- Job: join a vertical guide block to the arm that carries eight dispensing tips.
- Datum: centre of the block's mounting face; x right as seen from the front, y forward, toward the viewer, z up.
- Block: 27 mm wide, 45.4 mm high, M3 on a 20 mm square.
- Arm: 6 mm thick, 16 mm high. Its end face is at x = 35, y = 13, with M3 threads at z = ±4.5. It weighs 1.2 N, centred 110 mm forward.
- The frame plate's edge is at x = 23, from y = 13 to 21; pass to its right.
- A sheet shutter lies at y = 17, with M3 screws at x = 47, z = ±10.
- The drive pushes up at z = -16 through a plate with M3 screws at x = ±16; 140 N at stall.
- Sensor flag: M3 at x = -30, z = 14 and 22.
- 16 mm buffers stop it, above at x = 0 and below at x = -31. The block must not touch them.
- Travel 50 mm. 120 a year.

The block sits behind the frame plate and the arm in front, so the slider has to reach round the plate's edge. I make it in one piece: a 6 mm plate on the block, and a 28 mm wide nose that runs forward to y = 17, 2 mm clear of the edge.

The arm's end stands in a groove 6.05 mm wide and 4 mm deep. The two screws from behind draw its end face flat on the groove's floor, which keeps it from swinging sideways and holds it up against its weight. The groove's walls only place it: their 0.05 mm of play over 4 mm of depth would let the arm's centre, 97 mm out, swing 1.2 mm. Seat and groove are milled in one clamping, which sets the arm square to the guide.

The top edge is at z = 26, 3.3 mm above the block's end, so the slider meets the upper buffer first. The plate runs left to x = -36 for the flag and the lower buffer.

Aluminium 6061 keeps the falling weight low. The block's screw heads are sunk 3 mm.

The model, in build123d:

```python
"""Lift slider."""

from functools import cache
from build123d import *

PITCH = {3: 0.5, 4: 0.7, 8: 1.25}
CLEAR = {3: 3.4, 4: 4.5}
CAP_BORE = {3: 6, 4: 8}
WALL = 4
SLOT_X = -21
ARM_Z = 193
ARM_H = 16
ARM_WEB = 6
UPRIGHT_T = 8
UPRIGHT_BACK = WALL + UPRIGHT_T
MGN12 = dict(rail_w=12, rail_h=8, pitch=25, sink=4.5, w=27, l=45.4, h=13, lift=3, holes=(20, 20), thread=3.5)
GUIDE_SINK = 3
FLAG_HOLES = (4, 12)
LIFT_X, LIFT_Z = -56, ARM_Z + ARM_H / 2
SLIDER_Y = UPRIGHT_BACK + MGN12["h"]
SLIDER_LEFT, SLIDER_RIGHT, SLIDER_H, SLIDER_T = -92, -3, 42, 6
SLIDER_LOW = LIFT_Z - 16
SLIDER_TOP = SLIDER_LOW + SLIDER_H
NOSE_LEFT, NOSE_Y, ARM_END, ARM_SCREWS, ARM_PLAY = -31, 8, 12, (-4.5, 4.5), 0.05
SHUTTER_THREAD = 7
SLIDER_THREAD = 8
SHUTTER_SCREWS = [(-9, -10), (-9, 10)]
NUT_PLATE_SCREWS = (-16, 16)
Z_FLAG = (-86, SLIDER_TOP - 16)
DOWN = (Align.CENTER, Align.CENTER, Align.MAX)
CUT = Mode.SUBTRACT


def square(side, at=(0, 0), high=None):
    return [(at[0] + i * side / 2, at[1] + j * (high or side) / 2) for i in (-1, 1) for j in (-1, 1)]


Z_BLOCK_SCREWS = square(MGN12["holes"][0], (LIFT_X, LIFT_Z))
Z_FLAG_SCREWS = [(Z_FLAG[0], Z_FLAG[1] + s) for s in FLAG_HOLES]


def holes(plane, points, d, depth):
    """Plain holes that go from the plane into the piece."""
    with Locations(plane), Locations(*points):
        Cylinder(d / 2, depth, align=DOWN, mode=CUT)


def pilot_depth(d, depth):
    return depth + 3 * PITCH[d]


def tapped(plane, points, d, depth):
    """Blind threads, with the core hole three pitches deeper."""
    holes(plane, points, d - PITCH[d], pilot_depth(d, depth))
    holes(plane, points, d, depth)


NOSE_H = SLIDER_Y + SLIDER_T - NOSE_Y
ARM_SCREWS_AT = [(SLOT_X, LIFT_Z + z) for z in ARM_SCREWS]
SHUTTER_SCREWS_AT = [(x, LIFT_Z + z) for x, z in SHUTTER_SCREWS]
NUT_PLATE_SCREWS_AT = [(LIFT_X + x, SLIDER_Y + SLIDER_T / 2) for x in NUT_PLATE_SCREWS]


@cache
def make_lift_slider():
    """Drawn as seen from the front, on an MGN12H block (20 x 20); the arm's end stands in the groove of its nose.
    Here X is right, Y up and Z forward, and the brief's datum lies at (-56, 201, 6)"""
    with BuildPart() as slider:
        with Locations((SLIDER_RIGHT, SLIDER_LOW)):
            Box(SLIDER_RIGHT - SLIDER_LEFT, SLIDER_H, SLIDER_T, align=(Align.MAX, Align.MIN, Align.MIN))
            Box(SLIDER_RIGHT - NOSE_LEFT, SLIDER_H, NOSE_H, align=(Align.MAX, Align.MIN, Align.MIN))
        with Locations((SLOT_X, SLIDER_LOW, NOSE_H)):
            Box(ARM_WEB + ARM_PLAY, SLIDER_H, ARM_END - NOSE_Y, align=(Align.CENTER, Align.MIN, Align.MAX), mode=CUT)
        nose, seat = Plane.XY.offset(NOSE_H), Plane.XY.offset(SLIDER_T)
        holes(nose, ARM_SCREWS_AT, CLEAR[3], NOSE_H)
        tapped(nose, SHUTTER_SCREWS_AT, 3, SHUTTER_THREAD)
        holes(seat, Z_BLOCK_SCREWS, CLEAR[3], SLIDER_T)
        holes(Plane.XY.offset(GUIDE_SINK), Z_BLOCK_SCREWS, CAP_BORE[3], GUIDE_SINK)
        holes(seat, Z_FLAG_SCREWS, 3, SLIDER_T)
        tapped(Plane.XZ.offset(-SLIDER_LOW), [(x, SLIDER_T / 2) for x, _ in NUT_PLATE_SCREWS_AT], 3, SLIDER_THREAD)
    return slider.part


result = make_lift_slider()
```
